The right leg of a standing animatronic figure bends at the knee, where two 60 mm square steel tubes meet in a mitre. Seen from the side, with the knee at the crossing of their centre lines, the shin runs down and 11° to the rear and the thigh runs to the rear and up, 41.5° above level, so that 121° lie between them. Weight and a storm gust together tend to close the bend with up to 0.8 kN·m. Stiffen the corner on its hollow side, staying within 150 mm of it along either tube. It stays under the hide, where damp can reach it. Forty right legs are built a year.

A flat plate standing in the middle of the tubes' width, across the hollow of the bend, works in the plane of the moment. It runs 130 mm along each tube from the inner corner. The first 15 mm are cut off, which keeps the plate clear of the mitre's weld and leaves a 115 mm seam on each tube.

The plate is 6 mm thick. Across the bend it is about 57 mm deep, and the middle of that depth lies 70 mm from the knee's centre. If the plate alone carried the moment, the force would be 800 / 0.07 = 11.4 kN, a mean stress of about 34 MPa. S235 is enough.

Four straight edges and no holes make it a quick laser cut. Its angle fits this knee only.

CAD program (build123d, mm):

```python
"""Right knee gusset."""

import math
from functools import cache
from build123d import *

DECK = 200  # top of the rock base
HIP_Z = 1720
NECK_AXIS = Vector(0, -1300, 1740)
YAW_AXIS = Vector(0, -2000, 1925)
JAW_AXIS = Vector(0, -2190, 1600)  # low in the throat, so that the jaw draws back inside the upper teeth as it shuts
EYE = Vector(240, -2360, 2245)
TAIL_Z = 1850
TAIL_AXES = [Vector(0, y, TAIL_Z) for y in (600, 1500, 2400)]
SIDES = {"left": 1, "right": -1}
ARM_X = 400
ARM_HANG = {"left": 0, "right": 36}  # the right arm is set lower on the shaft
TOE_ROWS = [(60, 46, 352), (125, 50, 335), (180, 56, 235), (255, 60, 160), (340, 62, 122), (385, 71, 128), (425, 75, 130), (465, 70, 120), (495, 54, 102), (510, 36, 84)]  # distance from the ankle, half width, height
TOE_SPLAY = [(-45, -18, 0.88), (0, 0, 1), (45, 18, 0.88)]  # root beside the middle, angle, length
FINGER_ROWS = [(0, 0, 0, 0, 25, 23), (50, 3, -50, 8, 26, 24), (95, 18, -93, 26, 22, 21), (135, 40, -127, 36, 19, 18)]
EYE_R, LID_GAP, LID_WALL = 34, 1.5, 2.5
LID_R = EYE_R + LID_GAP + LID_WALL
CLAW_PIN = (10, 20)
BASE_WALL = 8
PANELS = ("right", "middle", "left")
DECK_BOARD = 9
JOIST_LENGTH, JOIST_PITCH, JOIST_STARTS = 1850, 505, (-915, -830, -800, -740, -790, -780)  # x of each one's right end
OUTRIGGER_LENGTH = 200
DECK_SCREW, DECK_SCREW_INSET = (4, 6.5, 16), 100  # its pilot, clearance hole and counterbore
GLUE_GAP = 0.1
TOE_CLAW_Z = 52
BASE_TUBE, HIP_TUBE, LEG_TUBE, MAIN_TUBE, FLAT_TUBE = (80, 3), (80, 4), (60, 5), (60, 4), (80, 3, 40)  # size, wall, and the width of one that is not square
TRUSS_TUBE, BRACE_TUBE, LIGHT_TUBE, JAW_TUBE, RUNG_TUBE = (40, 3), (40, 2), (30, 2), (25, 2), (20, 2)
TAIL_NAMES, TAIL_TUBES = ("root", "middle", "tip"), [(50, 3), TRUSS_TUBE, (30, 3)]
BASE_HALF, BASE_TIES = 700, (-1750, -610, 550)
JOISTS = [(x, BASE_TIES[0] - (FLAT_TUBE[2] + RUNG_TUBE[0]) / 2 + k * JOIST_PITCH) for k, x in enumerate(JOIST_STARTS)]
JOIST_TOP = DECK - BASE_WALL - DECK_BOARD
FOOT_PLATE = (200, 230, 12)
DRAIN = 8
LEG_X = 475
SOLE_Z = BASE_TUBE[0] + 2 * FOOT_PLATE[2]
LEG_BONES = {"left": [(550, SOLE_Z), (550, 580), (-130, 1100), (0, HIP_Z)], "right": [(-610, SOLE_Z), (-610, 620), (-700, 1100), (0, HIP_Z)]}  # sole, ankle, knee, hip
THIGH_OVERHANG, GUSSET = 60, (130, 6)
HIP_FLANGE, HIP_BOLT_R, HIP_BOLT_ANGLES = (180, 12), 75, (42, 74, 106, 138)  # to each side of the thigh tube
HIP_FACE = LEG_X - LEG_TUBE[0] / 2 - HIP_FLANGE[1]
HIP_DOWEL, HIP_DOWEL_R, DOWEL_PLAY = (10, 20), 68, 0.2
RAIL_X, RAIL_LOW, RAIL_HIGH, RAIL_END = 150, 1560, 1920, 480
LOWER_TIES = (-1040, -620, 460)
DIAGONAL_RUN = 440
BULKHEAD = (370, 1370, 1945, 10)
NECK_BEAM_START = -1320
SKULL_BEAM_Z = 1931.5
SKULL_BEAM, SNOUT_BEAM = (-1965, -2230), (-2120, -2970)
JAW_BOW = (75, 555)  # half width, straight length
JAW_PAD = (200, 140, 10, 84, 40)  # width, length, thickness; the notch that the cheeks swing in
FORK_POST, FORK_BACK = 120, 120  # the post's height; a plate's length behind the spindle
TAIL_BEAMS = [(-35, 850), (-30, 855), (-25, 930)]  # from each joint
TAIL_HORNS = {"Front tail horn": (110, 30, 70, 90), "Rear tail horn": (68, 20, 50, 70)}  # to the pin; root on its short and long side; first horn before its joint
LEVER_T = 12
CLEARANCE = {4: 4.5, 5: 5.5, 6: 6.6, 8: 9, 10: 10.5, 12: 13.5, 14: 15.5, 16: 17.5}
ARM_HUB = (40, 40)
ARM_SHAFT = (20, 2 * ARM_X + 40)
ARM_PIN = (8, 40)
ARM_BONE = [(0, 0), (-28, -285), (-250, -324)]
EYE_BRACKET, EYE_STALK = (175, 50, 40, 3), (10, 25, 85)  # half span, width, rise to the eye, sheet; diameter, drop, length
LID_LEVER = (9, 6, 8)
PILLOW_BLOCKS = {204: (33.3, 127, 38, 95, 13, 14, 65, 20), 205: (36.5, 140, 38, 105, 13, 15, 71, 23), 208: (49.2, 184, 54, 137, 17, 18, 100, 36)}  # shaft height, length, width, bolts, slot, foot, top, body
FLANGE_UNITS = {204: (113, 60, 90, 12, 11, 25, 15), 206: (148, 80, 117, 16, 14, 31, 18)}  # length, width, bolts, hole, flange, hub, middle
FORK_T, COLLARS = {204: 12, 206: 12}, {204: 25, 205: 30, 206: 35, 208: 45}  # a shaft between its shoulders
BULKHEAD_Y = NECK_AXIS.Y + PILLOW_BLOCKS[208][0] + BULKHEAD[3]  # its back
ARM_AXIS = Vector(0, BULKHEAD_Y + PILLOW_BLOCKS[204][0], 1440)
HANGER = (190, 245, 10)
BELLY_AXIS = Vector(0, LOWER_TIES[0] + HANGER[2] / 2 + PILLOW_BLOCKS[204][0], 1360)
BLOCK_X = {"neck": RAIL_X, "arms": RAIL_X, "jaw": 75, "breathing": 70}
GEARMOTORS = {"large": (72, 100, 63, 98, 240, 25, 34, 8), "middle": (50, 70, 40, 68, 170, 18, 27, 6), "wiper": (42, 62, 30, 60, 120, 12, 24, 6)}
LID_MOTOR_HOLES = [(x, y) for x in (-35, 13) for y in (-15, 15)]
CRANKS = {"large": (25, 30, 28, 18, (65,), 16, 8, 52), "middle": (18, 20, 22, 18, (30, 50), 12, 6, 38), "wiper": (12, 16, 16, 13, (20, 38), 12, 6, 34), "lid": (8, 8, 9, 5.5, (10,), 5, 4, 15)}
CRANK_NAMES = {"large": "Large crank", "middle": "Middle crank", "wiper": "Wiper crank", "lid": "Lid crank"}
HOME_SWITCH = (12, 50)
HOME_RADIUS = {"large": 80, "middle": 66}
DRIVES = {"neck": ("large", NECK_AXIS, (1, 0, 0), (42, -760, 2050), (0, 1, 0), 65, 310, 1, 0),
          "head": ("middle", YAW_AXIS, (0, 0, 1), (145, -1680, 1968.5), (0, 1, 0), 50, 145, -1, 0),
          "jaw": ("middle", JAW_AXIS, (1, 0, 0), (35, -2325, 2110), (0, -1, 0), 30, 106, 1, 3),
          "eyelid": ("lid", EYE, (0, 1, 0), (40, EYE.Y + LID_R + LID_LEVER[2], 2267), (-1, 0, 0), 10, 20, 1, -25),
          "arms": ("wiper", ARM_AXIS, (1, 0, 0), (6, -950, 1680), (0, 0, 1), 38, 147, 1, 0),
          "breathing": ("wiper", BELLY_AXIS, (1, 0, 0), (6, -555, 1680), (0, 0, 1), 20, 450, -1, 2.3),
          "tail": ("middle", TAIL_AXES[0], (0, 0, -1), (55, 330, 1813), (0, -1, 0), 30, 190, -1, 0)}
JUNCTION_SCREWS = 224
X = Vector(1, 0, 0)
Z = Vector(0, 0, 1)


def toe_frames():
    return [(Pos(x, 0, 0) * Rot(0, 0, angle), length) for x, angle, length in TOE_SPLAY]


def toe_claw_places():
    return [frame * Location(Plane((0, -TOE_ROWS[-1][0] * length, TOE_CLAW_Z), x_dir=(0, 0, -1), z_dir=(0, -1, 0))) for frame, length in toe_frames()]


def limb_end(rows, way=1):
    """The end face of an arm or finger: z points out of it, x to the side that the fingers curl to."""
    _, y, z, lean, _, _ = rows[-1]
    return Pos(0, y, z) * Rot(-way * lean, 0, 0) * Location(Plane((0, 0, 0), x_dir=(0, 1, 0), z_dir=(0, 0, -1)))


def deck_screws(k):
    """Where a panel is screwed to the joists."""
    return [(x + DECK_SCREW_INSET + k * (JOIST_LENGTH / 2 - DECK_SCREW_INSET), y) for x, y in JOISTS]


def turned(vector, axis, angle):
    return vector.rotate(Axis((0, 0, 0), axis), angle)


def at(origin, z=Z, x=None):
    """A place from its origin and the ways of its z and x."""
    return Location(Plane(origin, x_dir=x, z_dir=z))


def lever_turn(pivot, pin, way, anchor, span):
    """How far a lever turns from where it is drawn until its pin lies at span from the anchor."""
    arm, base = pin - pivot, anchor - pivot
    drawn = math.atan2(base.cross(arm).dot(way), base.dot(arm))
    return math.degrees(math.copysign(math.acos((arm.length ** 2 + base.length ** 2 - span ** 2) / (2 * arm.length * base.length)), drawn) - drawn)


def outward(turns):
    return [math.floor(10 * min(turns)) / 10, math.ceil(10 * max(turns)) / 10]


@cache
def linkage(name):
    """A crank and rocker as drawn: the lever's pivot, its pin, the crank's pin, the rod's length and the link's range."""
    _, axis, way, centre, _, throw, lever, side, turn = DRIVES[name]
    way, centre = Vector(way), Vector(centre)
    pivot = axis + way * (centre - axis).dot(way)
    span, swing = centre - pivot, math.asin(throw / lever)
    reach = lever * math.cos(swing)
    rod = round(math.sqrt(span.length ** 2 - reach ** 2))
    pin = pivot + turned(span.normalized(), way, side * math.degrees(math.acos(reach / span.length)) + turn) * lever
    gap = pin - centre
    crank_pin = centre + turned(gap.normalized(), way, math.degrees(math.acos((gap.length ** 2 + throw ** 2 - rod ** 2) / (2 * gap.length * throw)))) * throw
    return pivot, pin, crank_pin, rod, outward([lever_turn(pivot, pin, way, centre, rod + end * throw) for end in (-1, 1)])


def lever_pin(name):
    """In side view, from the pivot."""
    pivot, pin, *_ = linkage(name)
    return (pin - pivot).Y, (pin - pivot).Z


def motor_place(name):
    size, _, way, centre, to_motor, *_ = DRIVES[name]
    return at(Vector(centre) - Vector(way) * CRANKS[size][-1], way, -Vector(to_motor))


def home_place(name):
    """A home switch lies under the tip of its crank when the figure stands at rest."""
    size, _, way, centre, *_ = DRIVES[name]
    return at(motor_place(name).position + (linkage(name)[2] - Vector(centre)).normalized() * HOME_RADIUS[size], way)


def motor_screws(size):
    if size == "lid":
        return 4, LID_MOTOR_HOLES
    half, screw = GEARMOTORS[size][-2:]
    return screw, [(x, y) for x in (-half, half) for y in (-half, half)]


def arm_back(side):
    """The way of the pin through an arm's hub."""
    return turned(X.cross(Vector(0, *ARM_BONE[1]).normalized()), X, ARM_HANG[side])


def leg_tubes(side):
    """Foot, shin and thigh: start, way, length and the mitres at both ends."""
    joints = [Vector(SIDES[side] * LEG_X, y, z) for y, z in LEG_BONES[side]]
    runs = [b - a for a, b in zip(joints, joints[1:])]
    leans = [math.degrees(math.atan2(run.Y, run.Z)) for run in runs]
    bends = [0, (leans[1] - leans[0]) / 2, (leans[2] - leans[1]) / 2, 0]
    return [(joints[k], runs[k].normalized(), runs[k].length + THIGH_OVERHANG * (k == 2), bends[k], -bends[k + 1]) for k in range(3)]


TRUSS_GAP = RAIL_HIGH - RAIL_LOW - TRUSS_TUBE[0]
DIAGONAL_LEAN = math.degrees(math.atan2(DIAGONAL_RUN, TRUSS_GAP))
TUBES = {  # section, length, mitres
    "Base rail": (FLAT_TUBE, JOISTS[-1][1] - JOISTS[0][1] + RUNG_TUBE[0], 0, 0),
    "Base tie": (BASE_TUBE, 2 * BASE_HALF - FLAT_TUBE[2], 0, 0),
    "Front base tie": (FLAT_TUBE, 2 * BASE_HALF - FLAT_TUBE[2], 0, 0),
    "Deck joist": (RUNG_TUBE, JOIST_LENGTH, 0, 0),
    "Deck outrigger": (RUNG_TUBE, OUTRIGGER_LENGTH, 0, 0),
    "Deck post": (RUNG_TUBE, JOIST_TOP - RUNG_TUBE[0], 0, 0),
    **{f"{side.title()} {bone} tube": (LEG_TUBE, *cut[2:]) for side in SIDES for bone, cut in zip(("foot", "shin", "thigh"), leg_tubes(side))},
    "Hip beam": (HIP_TUBE, 2 * (HIP_FACE - HIP_FLANGE[1]), 0, 0),
    "Torso rail": (TRUSS_TUBE, RAIL_END - BULKHEAD_Y, 0, 0),
    "Torso post": (TRUSS_TUBE, TRUSS_GAP, 0, 0),
    "Torso tie": (BRACE_TUBE, 2 * RAIL_X - TRUSS_TUBE[0], 0, 0),
    "Junction tie": (TRUSS_TUBE, 2 * RAIL_X - TRUSS_TUBE[0], 0, 0),
    "Cable rung": (RUNG_TUBE, 2 * RAIL_X - TRUSS_TUBE[0], 0, 0),
    "Torso diagonal": (BRACE_TUBE, math.hypot(DIAGONAL_RUN, TRUSS_GAP), DIAGONAL_LEAN, DIAGONAL_LEAN),
    "Upper hip post": (FLAT_TUBE, RAIL_HIGH - HIP_Z - (TRUSS_TUBE[0] + HIP_TUBE[0]) / 2, 0, 0),
    "Lower hip post": (FLAT_TUBE, HIP_Z - RAIL_LOW - (TRUSS_TUBE[0] + HIP_TUBE[0]) / 2, 0, 0),
    "Fork post": (MAIN_TUBE, FORK_POST, 0, 0),
    "Neck beam": (MAIN_TUBE, NECK_BEAM_START - YAW_AXIS.Y - FORK_BACK, 0, 0),
    "Skull beam": (TAIL_TUBES[0], SKULL_BEAM[0] - SKULL_BEAM[1], 0, 0),
    "Snout beam": (LIGHT_TUBE, SNOUT_BEAM[0] - SNOUT_BEAM[1], 0, 0),
    "Jaw post": (TAIL_TUBES[0], SKULL_BEAM_Z - TAIL_TUBES[0][0] / 2 - JAW_AXIS.Z - PILLOW_BLOCKS[205][0] - JAW_PAD[2], 0, 0),
    "Jaw cross tube": (JAW_TUBE, 2 * JAW_BOW[0] + JAW_TUBE[0] + 10, 0, 0),
    **{f"Tail {name} beam": (section, end - start, 0, 0) for name, section, (start, end) in zip(TAIL_NAMES, TAIL_TUBES, TAIL_BEAMS)}}
MOTOR_PLATES = {  # plane of the drawing, thickness, outline, drives
    "Neck motor plate": (Plane.YZ, 10, [(-920, 1940), (-600, 1940), (-600, 1975), (-700, 2115), (-710, 2228), (-780, 2228), (-850, 2115), (-920, 1975)], ["neck"]),
    "Head motor plate": (Plane.XY, 6, [(-22, -1760), (226, -1745), (226, -1635), (-22, -1590)], ["head"]),
    "Jaw motor plate": (Plane.YZ, 6, [(-2385, 1986.5), (-2235, 1986.5), (-2235, 2150), (-2290, 2202), (-2385, 2202)], ["jaw"]),
    "Lid motor plate": (Plane.XZ, 6, [(-10, 2202), (10, 2202), (62, 2240), (62, 2292), (-10, 2292)], ["eyelid"]),
    "Chest motor plate": (Plane.YZ, 6, [(-1055, 1580), (-605, 1580), (-510, 1635), (-510, 1725), (-620, 1725), (-680, 1650), (-850, 1650), (-900, 1725), (-1000, 1725)], ["arms", "breathing"]),
    "Tail motor plate": (Plane.XY, 10, [(-20, 440), (-20, 300), (-130, 270), (-130, 230), (130, 230), (130, 400), (30, 440)], ["tail"])}


def on_plate(name, place, x=0, y=0):
    p = MOTOR_PLATES[name][0].to_local_coords((place * Pos(x, y)).position)
    return p.X, p.Y


def tapped(points, thread, thickness, kind="tap"):
    return [((x, y, thickness), (0, 0, -1), thread, thickness, kind) for x, y in points]


def grid(width, length, x=0, y=0):
    return [(x + i * width / 2, y + j * length / 2) for i in (-1, 1) for j in (-1, 1)]


def hip_bolts():
    return [(HIP_BOLT_R * math.cos(math.radians(angle)), side * HIP_BOLT_R * math.sin(math.radians(angle))) for side in (1, -1) for angle in HIP_BOLT_ANGLES]


def hip_dowels():
    return [(way * HIP_DOWEL_R, 0) for way in (1, -1)]


def across_tube(section, z, diameter):
    return [((section[0] / 2, 0, z), (-1, 0, 0), diameter, section[0], "drill")]


HOLES = {  # drilled in a jig: mouth, way, diameter, depth, kind
    "Deck joist": [((RUNG_TUBE[0] / 2, 0, x - JOISTS[0][0]), (-1, 0, 0), DECK_SCREW[0], RUNG_TUBE[1], "drill") for k in range(len(PANELS)) for x, _ in deck_screws(k)[:1]],
    **{f"{side.title()} foot tube": across_tube(LEG_TUBE, 2 * DRAIN, DRAIN) for side in SIDES},
    "Hip flange": tapped(hip_bolts(), 12, HIP_FLANGE[1]) + tapped(hip_dowels(), HIP_DOWEL[0], HIP_FLANGE[1], "drill"),
    "Thigh flange": tapped(hip_dowels(), HIP_DOWEL[0] + DOWEL_PLAY, HIP_FLANGE[1], "drill"),
    "Junction tie": [((TRUSS_TUBE[0] / 2, 0, TUBES["Junction tie"][1] / 2 + way * JUNCTION_SCREWS / 2), (-1, 0, 0), 4, TRUSS_TUBE[1], "tap") for way in (-1, 1)],
    "Bulkhead": tapped(grid(2 * BLOCK_X["arms"], PILLOW_BLOCKS[204][3], y=ARM_AXIS.Z), 10, BULKHEAD[3]),
    "Belly hanger": tapped(grid(2 * BLOCK_X["breathing"], PILLOW_BLOCKS[204][3], y=BELLY_AXIS.Z), 10, HANGER[2]),
    "Jaw bearing pad": tapped(grid(2 * BLOCK_X["jaw"], PILLOW_BLOCKS[205][3]), 10, JAW_PAD[2]),
    "Small fork plate": tapped([(way * FLANGE_UNITS[204][2] / 2, 0) for way in (-1, 1)], 10, FORK_T[204]),
    "Neck cheek": tapped([lever_pin("neck")], 16, LEVER_T),
    "Jaw cheek": tapped([lever_pin("jaw")], 12, LEVER_T),
    "Belly keel": tapped([lever_pin("breathing")], 12, LEVER_T),
    **{piece: tapped([(DRIVES[name][6], 0)], 12, LEVER_T) for piece, name in (("Head lever", "head"), ("Arm lever", "arms"), ("Tail lever", "tail"))},
    **{name: tapped([(reach, 0)], 12, LEVER_T) for name, (reach, *_) in TAIL_HORNS.items()},
    **{name: tapped([on_plate(name, home_place(drives[0]))], HOME_SWITCH[0], t, "fine tap") for name, (_, t, _, drives) in MOTOR_PLATES.items() if DRIVES[drives[0]][0] in HOME_RADIUS},
    "Skull beam": across_tube(TAIL_TUBES[0], SKULL_BEAM[0] - YAW_AXIS.Y, COLLARS[206]),
    **{f"Tail {name} beam": across_tube(section, -start, COLLARS[insert]) for name, section, (start, _), insert in zip(TAIL_NAMES, TAIL_TUBES, TAIL_BEAMS, (206, 204, 204))},
    "Arm hub": [((0, 0, ARM_HUB[1]), (0, 0, -1), ARM_SHAFT[0], ARM_HUB[1], "ream"), ((ARM_HUB[0] / 2, 0, ARM_HUB[1] / 2), (-1, 0, 0), ARM_PIN[0], ARM_HUB[0], "drill")],
    "Arm shaft": [(out * ARM_SHAFT[0] / 2 + Z * (ARM_SHAFT[1] / 2 + way * ARM_X), -out, ARM_PIN[0], ARM_SHAFT[0], "drill") for side, way in SIDES.items() for out in [Vector(arm_back(side).Y, arm_back(side).Z)]],
    "Eye bracket": [((way * EYE_BRACKET[0], 0, EYE_BRACKET[2] + EYE_BRACKET[3] - EYE_STALK[1]), (-way, 0, 0), CLEARANCE[EYE_STALK[0]], EYE_BRACKET[3], "drill") for way in (1, -1)],
    **{name: [(place.position, -Plane(place).z_dir, CLAW_PIN[0] + 2 * GLUE_GAP, CLAW_PIN[1] + 2, "blind") for place in places] for name, places in (("Toes", toe_claw_places()), ("Finger", [limb_end(FINGER_ROWS, -1)]))},
    **{name: [((0, CRANKS[size][2], CRANKS[size][1] / 2), (0, -1, 0), CRANKS[size][6], CRANKS[size][2] - CRANKS[size][0] / 4, "tap")] for size, name in CRANK_NAMES.items()}}
HOLES["Tail motor plate"] += tapped([on_plate("Tail motor plate", motor_place("tail"), *p) for p in motor_screws("middle")[1]], CLEARANCE[6], MOTOR_PLATES["Tail motor plate"][1], "drill")  # too narrow for the laser


def bores(name):
    return [Solid.make_cylinder(diameter / 2, depth + 2, Plane(Vector(mouth) - Vector(way) * 2, z_dir=way)) for mouth, way, diameter, depth, _ in HOLES[name]]


def plate(outline, thickness, corner=0, holes=(), window=None, name=None):
    """Laser-cut: an outline with rounded corners, round holes (x, y, diameter), a window, and the drilled holes of that name."""
    with BuildPart() as flat:
        with BuildSketch() as blank:
            Polygon(*outline, align=None)
            if corner:
                fillet(blank.vertices(), corner)
            if window:
                add(window, mode=Mode.SUBTRACT)
            for x, y, diameter in holes:
                with Locations((x, y)):
                    Circle(diameter / 2, mode=Mode.SUBTRACT)
        extrude(amount=thickness, dir=Z)
        if name in HOLES:
            add(bores(name), mode=Mode.SUBTRACT)
    return flat.part


side = "right"

(_, shin, *_), (_, thigh, *_) = leg_tubes(side)[1:]
down, up = Vector(-shin.Y, -shin.Z), Vector(thigh.Y, thigh.Z)
inside = (down + up).normalized() * (LEG_TUBE[0] / 2 / math.sin(math.radians(down.get_angle(up) / 2)))

result = plate([tuple(inside + way * run)[:2] for way, run in ((down, 15), (down, GUSSET[0]), (up, GUSSET[0]), (up, 15))], GUSSET[1])
```
